The rear body closes a small fibre plug from behind, backs its ferrule spring (2.9 mm outside, up to 7.7 N) and passes a 50 N cord pull from a crimp post to the housing. From the plug's nose, the housing's pocket is 3.31 mm square at 9.3 mm, where the spring must seat, and widens 0.5° a side to its end at 16.5; it has side windows 2.1 mm high at 8.6 to 10.4 and 14.3 to 15.5, and a 0.8 mm slit beneath from 5.2 back, so it spreads most at its tail. The brass post, 2.8 mm in diameter with a 1.6 mm bore and a 2.3 mm waist at 18.4 to 19.6, lies in the body from 17.4 to its back face at 20.6, a clip with a 4.42 mm square cell hooks it underneath (2 mm wide, 0.3 mm high, catching face at 19.8), and 400,000 V-0 pieces a year are needed.

Nothing here has to bend, since the housing does the spreading. That allows a stiff resin: V-0 PBT with 30 % glass, moulded over the post so that plastic fills its waist.

The spigot follows the pocket's taper with 0.02 mm a side and reaches 7.2 mm into the housing, which resists a side pull. Its front face at 9.3 mm seats the spring.

Four barbs catch the rear edges of the windows. The front pair stands 0.25 mm proud of the pocket wall and the rear pair 0.35 mm, because the housing is stiffer near the slit's end. Their crests fall toward the top, where it opens least. They hold the spring's push as well as the cord's pull, and bear on about 2.0 mm² together: (50 + 7.7) / 2.0 = 29 MPa.

A 0.7 mm rib fits the slit, so the body goes in one way up only. The 4.42 mm square block behind fills the clip's cell, with a notch 0.35 mm deep for the hook.

CAD program (CadQuery, mm):

```python
"""LC rear body. z = 0 is its back face. The spigot seats the spring and fills the housing's taper; the block behind it fills the clip."""

import cadquery as cq
from math import radians, tan

DRAFT = 0.5
PLAY = 0.1
GATE_FLAT_W, GATE_FLAT = 1.2, 0.15  # sinks a gate's stub below a sliding face
FRAME, FRAME_R = 4.47, 0.4
CATCH_Z = 8.6
LC_FERRULE_OUT = 4.95
TIP_TO_CATCH = 10.4
LC_TIP_Z = CATCH_Z - TIP_TO_CATCH
BAND_Z = 12.3
HOUSING_L = 16.5  # its tail lies inside the clip
WINDOWS, WINDOW_H = [(8.6, 10.4), (14.3, 15.5)], 2.1  # from z to z; the second pair lies inside the clip
POCKET = 3.2
POCKET_R = 0.6
SLIT_W = 0.8
BARREL_Z = LC_TIP_Z + LC_FERRULE_OUT
BARREL_L = 5.05
LC_TRAVEL = 1.1
REAR_Z = BARREL_Z + BARREL_L + LC_TRAVEL
SPIGOT_PLAY, SNAP_PLAY, REAR_BORE = 0.02, 0.2, 1.6
BARBS, BARB_L, BARB_LAND = (0.25, 0.35), 1.1, 0.3  # the front pair is lower: the housing is stiffer near the slit's end
BLOCK, REAR_END, REAR_GATE_Z = FRAME - 0.05, 20.6, -1.6
POST_D, POST_IN, POST_OUT = 2.8, 3.2, 5.0
POST_KEY_D = 2.3
POST_KEY_Z = -2.2
POST_KEY_L = 1.2
RIB_PITCH, RIB_GROOVE, RIB_DEPTH = 1.4, 0.6, 0.15
CLIP_END = 19.8
HOOK = 0.3
HOOK_W = 2.0
HOOK_L = 0.9


def tube(outer, bore, length, z=0):
    return cq.Workplane("XY", origin=(0, 0, z)).circle(outer / 2).circle(bore / 2).extrude(length)


def slab(width, *outline):
    """A body of even width from the (z, y) corners of its side view."""
    return cq.Workplane("ZY").polyline(outline).close().extrude(width / 2, both=True)


def rib_grooves(start):
    """Where the three grooves that trap the yarn begin."""
    return [start + (k + 1) * RIB_PITCH - RIB_GROOVE for k in range(3)]


def pocket_side(z):
    return POCKET + 2 * (z - BARREL_Z) * tan(radians(DRAFT))


def square_taper(*sections):
    """The housing's pocket, or the spigot in it, through sections (z, what is added to the side there)."""
    sketches = []
    for z, more in sections:
        side = pocket_side(z) + more
        sketch = cq.Sketch().rect(side, side).vertices().fillet(POCKET_R + more / 2)
        sketches.append(sketch.moved(cq.Location((0, 0, z))))
    return cq.Workplane("XY").placeSketch(*sketches).loft(ruled=True)


def make_crimp_post():
    """z = 0 is the rear body's back face. In the plastic, a groove holds the post against pull and a knurl on both lands against twist; the knurl is drawn smooth"""
    post = tube(POST_D, REAR_BORE, POST_IN + POST_OUT, -POST_IN)
    post = post.cut(tube(POST_D, POST_KEY_D, POST_KEY_L, POST_KEY_Z))
    for z in rib_grooves(0):
        post = post.cut(tube(POST_D, POST_D - 2 * RIB_DEPTH, RIB_GROOVE, z))
    return post


def barbs(catch, height):
    """A pair, for the windows that end at z = catch. Their crests fall toward the top, where the slit housing opens least."""
    flank, half = pocket_side(catch) / 2, WINDOW_H / 2 - PLAY
    side_view = (
        cq.Workplane("XZ")
        .polyline([(0, catch - BARB_L), (flank - PLAY, catch - BARB_L), (flank + height, catch - BARB_LAND), (flank + height, catch), (0, catch)])
        .close()
        .extrude(half, both=True)
    )
    end_view = (
        cq.Workplane("XY", origin=(0, 0, catch))
        .polyline([(0, -half), (flank + height, -half), (flank + height, 0), (flank + height / 2, half), (0, half)])
        .close()
        .extrude(-BARB_L)
    )
    return side_view.intersect(end_view).mirror("YZ", union=True)


shoulder, notch = HOUSING_L + SNAP_PLAY, CLIP_END + SNAP_PLAY

block = (
    cq.Workplane("XY")
    .rect(BLOCK, BLOCK)
    .extrude(shoulder - REAR_END)
    .edges("|Z")
    .fillet(FRAME_R)
    .faces(">Z")
    .edges()
    .chamfer(0.2)
)

spigot = square_taper((REAR_Z, -2 * SPIGOT_PLAY), (shoulder, -2 * SPIGOT_PLAY))
for (_, catch), height in zip(WINDOWS, BARBS):
    spigot = spigot.union(barbs(catch, height))

# A rib for the housing's slit, so that it goes in one way up only, and a notch for the clip's hook
rib = slab(SLIT_W - PLAY, (BAND_Z, -REAR_BORE), (BAND_Z + 1, PLAY - BLOCK / 2), (shoulder, PLAY - BLOCK / 2), (shoulder, -REAR_BORE))
hook_notch = cq.Workplane("XY", origin=(0, -BLOCK / 2, notch - HOOK_L / 2 - PLAY - REAR_END)).box(
    HOOK_W + 4 * PLAY, 2 * HOOK + PLAY, HOOK_L + 2 * PLAY
)

gate_flat = cq.Workplane("XY", origin=(BLOCK / 2, 0, REAR_GATE_Z)).box(2 * GATE_FLAT, BLOCK, GATE_FLAT_W)
bore = cq.Workplane("XY").circle(REAR_BORE / 2).extrude(REAR_END, both=True)

result = (
    block.union(spigot.union(rib).translate((0, 0, -REAR_END)))
    .cut(hook_notch)
    .cut(gate_flat)
    .cut(bore)
    .cut(make_crimp_post())
)
```
